When a 12 kV, 630 A switch opens in SF6, the arc burns on the end of each fixed copper contact pin, and this end must survive 1,000 close-open cycles without being replaced. The pin is 16 mm across and has a socket 8 mm wide and 4 mm deep in its end face; sprung fingers slide along it and off its end, and on closing strike it again at about 1.5 m/s, with their noses sprung inward by less than 1 mm. A nozzle with an 18 mm throat passes over the pin, and with the switch closed the moving rod's head stands 16 mm from the pin's end face and needs some room to overrun; we make 2,400 a year.

Copper would melt away under the arc, so the end is a separate piece of tungsten-copper. It is pressed, sintered and infiltrated, which gives this small round shape with little waste of a hard, costly material.

It continues the pin at 16 mm, so the fingers slide across the joint without a step, and 1 mm stays free all round in the throat. The nose is rounded by 4 mm. Fingers that have sprung in by less than 1 mm meet this slope and are lifted, not struck end-on.

The head is 6 mm long. Behind the rounding, 2 mm of full diameter remain, so the last finger leaves from tungsten-copper and the arc starts there. In front, 10 mm are left for the rod's overrun.

A spigot of 7.9 x 3.9 mm centres the tip in its socket. The 0.05 mm gap round it draws in the silver braze, and its side adds about 97 mm² to the joint.

The part in CadQuery (millimetres):

```python
"""Pin tip."""

import cadquery as cq

FIXED_D = 16
PIN_TIP_L, TIP_SPIGOT_D, TIP_SPIGOT_L, BRAZE_GAP = 6, 8, 4, 0.1

r, end = (TIP_SPIGOT_D - BRAZE_GAP) / 2, TIP_SPIGOT_L - BRAZE_GAP
radius = 4

# The half section (radius, z) of a round piece.
tip = (
    cq.Workplane("XZ")
    .moveTo(0, -PIN_TIP_L)
    .lineTo(FIXED_D / 2 - radius, -PIN_TIP_L)
    .tangentArcPoint((FIXED_D / 2, -PIN_TIP_L + radius), relative=False)
    .lineTo(FIXED_D / 2, 0)
    .lineTo(r, 0)
    .lineTo(r, end)
    .lineTo(0, end)
    .close()
    .revolve(360, (0, 0), (0, 1))
)

result = tip
```
